This bracket ties a PCIe card to the computer's rear wall. Take the chassis seat as y = 0, the strip's middle as x = 0 and its outer face as z = 0.

The chassis takes a full-height PCIe bracket: 18.42 wide, sheet 0.78 to 0.94, with a 10.2 tongue reaching y = -120. The flange on the seat spans x = -6.67 to 12.38 and reaches 11.43 outward. Its 6-32 or M3 screw is at x = 9.21, 5.08 outward, and a locating slot 3.05 wide is at x = 2.7.

The card's back lies at x = 8.31 and its edge at z = 1.9. Two M3 x 4 screws come through its 1.57 thickness at z = 7.3, y = -97.11 and -52.11, tightened to 0.5 N m. Below y = -6, nothing may pass 2.67 behind the card. Four lamps with 1.8 lenses sit at x = 5.74, from y = -88.11 to -61.11, 9 apart.

A cable can pull the card toward the flange with 26 N here. We need 20,000 a year, for indoor air.

At 20,000 a year, a progressive die suits this part. It is 0.9 mm DC01 steel, nickel plated against rust.

The card's screws set the main problem. The sheet alone gives 1.8 turns of M3 thread, and a 2.4 mm nut under it would reach 3.3 mm behind the card. So each screw gets a lug 6.5 mm wide with a collar drawn 1.0 mm high. That makes 1.9 mm of thread, or 3.8 turns, for a clamping force of about 0.5 / (0.2 x 0.003) = 830 N.

A folded lip 3.4 mm high runs 91 mm along one side. A second stiffens the other edge from the upper lug to 9.4 mm below the flange. Bends have a 0.8 mm inside radius, with 1.2 mm relief slots at the ends of the side folds. The lamps shine through 2.5 mm holes. The tongue's tip is bent 5° inward to find its slit.

The part in CadQuery (millimetres):

```python
"""Bracket."""

import cadquery as cq

BOARD_T = 1.57  # PCIe CEM card
FOOT_Y = 4.5
EAR_TOP = 56
EAR_MID = (FOOT_Y + EAR_TOP) / 2
SCREW_X = -51.75
SCREW_PITCH = 45
SCREW_YS = [EAR_MID - SCREW_PITCH / 2, EAR_MID + SCREW_PITCH / 2]
PORTS = 4
LED_PITCH = 9
LED_YS = [EAR_MID + (i - (PORTS - 1) / 2) * LED_PITCH for i in range(PORTS)]
SHEET, BEND_R = 0.9, 0.8  # CEM allows 0.78 to 0.94
BEND_OUT = BEND_R + SHEET
BRACKET_L, BRACKET_W = 120, 18.42
BRACKET_X, BRACKET_Y = -59.05, 104.86  # outer face and seat, from the key and the fingers' edge
TONGUE_W, SHOULDER_Y = 10.2, -108.6
TIP_L, TIP_ANGLE, TIP_R = 4.5, 5, 1.5
FLANGE_X, FLANGE_L, FLANGE_CHAMFER = (-6.67, 12.38), 11.43, 1.5
JOG_Y = -2
NOTCH_W, NOTCH_AT = 4.42, 5.08  # for the chassis screw, 6-32 or M3
SLOT_X, SLOT_W, SLOT_DEPTH = 2.7, 3.05, 3.94
LIP_Y, LIP_H = (-100.4, -9.4), 3.4
LUG_W = 6.5  # two lugs under the board; a second lip runs from the upper one to the flange
THREAD, COLLAR_H = 3, 1  # drawn as high as the strip allows and tapped M3, for screws set to 0.5 N m
BEND_RELIEF_W, BEND_RELIEF_DEPTH = 1.2, 2.2
LAMP_HOLE = 2.5  # one before each LED
BLANK_R, LIP_R = 0.4, 1
EDGE = BRACKET_W / 2
BEND_X = EDGE - BEND_OUT
LUG_YS = [y - BRACKET_Y for y in SCREW_YS]
LUG_HOLE_AT = SCREW_X - BRACKET_X - BEND_OUT
FOLDS = [(-1, *LIP_Y), (1, LUG_YS[0] - LUG_W / 2, LUG_YS[0] + LUG_W / 2), (1, LUG_YS[1] - LUG_W / 2, LIP_Y[1])]
LED_H = 2
LAMP_X = EDGE - SHEET - BOARD_T - LED_H / 2
ON_EDGE = (True, False, False)


def bracket_strip():
    """The bracket's face, between the bends."""
    tongue, tip = TONGUE_W / 2, TIP_L - BRACKET_L
    near, far = FLANGE_X
    strip = (
        cq.Workplane("XY")
        .polyline([
            (-tongue, tip), (tongue, tip), (tongue, SHOULDER_Y - (EDGE - tongue)), (EDGE, SHOULDER_Y),
            (EDGE, JOG_Y - (far - EDGE)), (far, JOG_Y), (far, -BEND_R), (near, -BEND_R), (near, JOG_Y),
            (-EDGE, JOG_Y - (near + EDGE)), (-EDGE, SHOULDER_Y), (-tongue, SHOULDER_Y - (EDGE - tongue))])
        .close()
        .extrude(SHEET)
        .edges("|Z and (not <Y) and (not >Y)")
        .fillet(BLANK_R)
    )
    for side, low, high in FOLDS:
        middle = (side * EDGE, (low + high) / 2, 0)
        fold = cq.Workplane("XY", origin=middle).rect(2 * BEND_OUT, high - low).extrude(SHEET)
        reliefs = (
            cq.Workplane("XY", origin=middle)
            .rarray(1, high - low + BEND_RELIEF_W, 1, 2)
            .slot2D(2 * BEND_RELIEF_DEPTH, BEND_RELIEF_W)
            .extrude(SHEET)
        )
        strip = strip.cut(fold).cut(reliefs)
    return strip


def bracket_flaps():
    """Each flap as (place, turn, width, angle, shape). Its x lies along the bend, and y = 0 is where the bend ends."""
    flange_w, flange_mid, reach = FLANGE_X[1] - FLANGE_X[0], sum(FLANGE_X) / 2, FLANGE_L - BEND_R
    sides = []
    for side, low, high in FOLDS:
        fold = (
            cq.Workplane("XY")
            .box(high - low, LIP_H - BEND_OUT, SHEET, centered=ON_EDGE)
            .edges("|Z and >Y")
            .fillet(LIP_R)
        )
        if side > 0:
            lug = (
                cq.Workplane("XY", origin=((high - low - LUG_W) / 2, 0, 0))
                .moveTo(-LUG_W / 2, 0)
                .lineTo(LUG_W / 2, 0)
                .lineTo(LUG_W / 2, LUG_HOLE_AT)
                .threePointArc((0, LUG_HOLE_AT + LUG_W / 2), (-LUG_W / 2, LUG_HOLE_AT))
                .close()
                .extrude(SHEET)
            )
            fold = fold.union(lug)
        sides.append(((side * BEND_X, (low + high) / 2, 0), -90 * side, high - low, 90, fold))

    notch = (
        cq.Workplane("XY", origin=(flange_w / 2, NOTCH_AT - BEND_R, 0))
        .slot2D(2 * (FLANGE_X[1] - EDGE) + NOTCH_W, NOTCH_W)
        .extrude(SHEET)
    )
    slot = (
        cq.Workplane("XY", origin=(SLOT_X - flange_mid, reach, 0))
        .rect(SLOT_W, 2 * SLOT_DEPTH)
        .extrude(SHEET)
        .edges("|Z")
        .fillet(BLANK_R)
    )
    flange = (
        cq.Workplane("XY")
        .box(flange_w, reach, SHEET, centered=ON_EDGE)
        .edges("|Z and >Y")
        .chamfer(FLANGE_CHAMFER)
        .cut(notch)
        .cut(slot)
    )
    tip = (
        cq.Workplane("XY")
        .box(TONGUE_W, TIP_L, SHEET, centered=ON_EDGE)
        .edges("|Z and >Y")
        .fillet(TIP_R)
    )
    return [*sides, ((flange_mid, -BEND_R, 0), 0, flange_w, -90, flange),
            ((0, TIP_L - BRACKET_L, 0), 180, TONGUE_W, TIP_ANGLE, tip)]


def folded(width, angle, shape):
    """A flap with its bend, which starts on the x axis; a positive angle folds up."""
    hinge_z, along = (BEND_OUT, 1) if angle > 0 else (-BEND_R, -1)
    bend = (
        cq.Workplane("XZ")
        .moveTo(0, SHEET / 2)
        .rect(width, SHEET)
        .revolve(abs(angle), (0, hinge_z), (along, hinge_z))
    )
    return bend.union(shape.rotate((0, 0, hinge_z), (along, 0, hinge_z), abs(angle)))


bracket = bracket_strip()
for place, turn, *flap in bracket_flaps():
    bracket = bracket.union(folded(*flap).rotate((0, 0, 0), (0, 0, 1), turn).translate(place))

lamp_holes = (
    cq.Workplane("XY")
    .pushPoints([(LAMP_X, y - BRACKET_Y) for y in LED_YS])
    .circle(LAMP_HOLE / 2)
    .extrude(SHEET)
)
screws = [(y, SCREW_X - BRACKET_X) for y in LUG_YS]
collars = (
    cq.Workplane("YZ", origin=(EDGE, 0, 0))
    .pushPoints(screws)
    .circle((THREAD + SHEET) / 2)
    .extrude(COLLAR_H)
)
threads = (
    cq.Workplane("YZ", origin=(EDGE - SHEET, 0, 0))
    .pushPoints(screws)
    .circle(THREAD / 2)
    .extrude(SHEET + COLLAR_H)
)

result = bracket.cut(lamp_holes).union(collars).cut(threads)
```
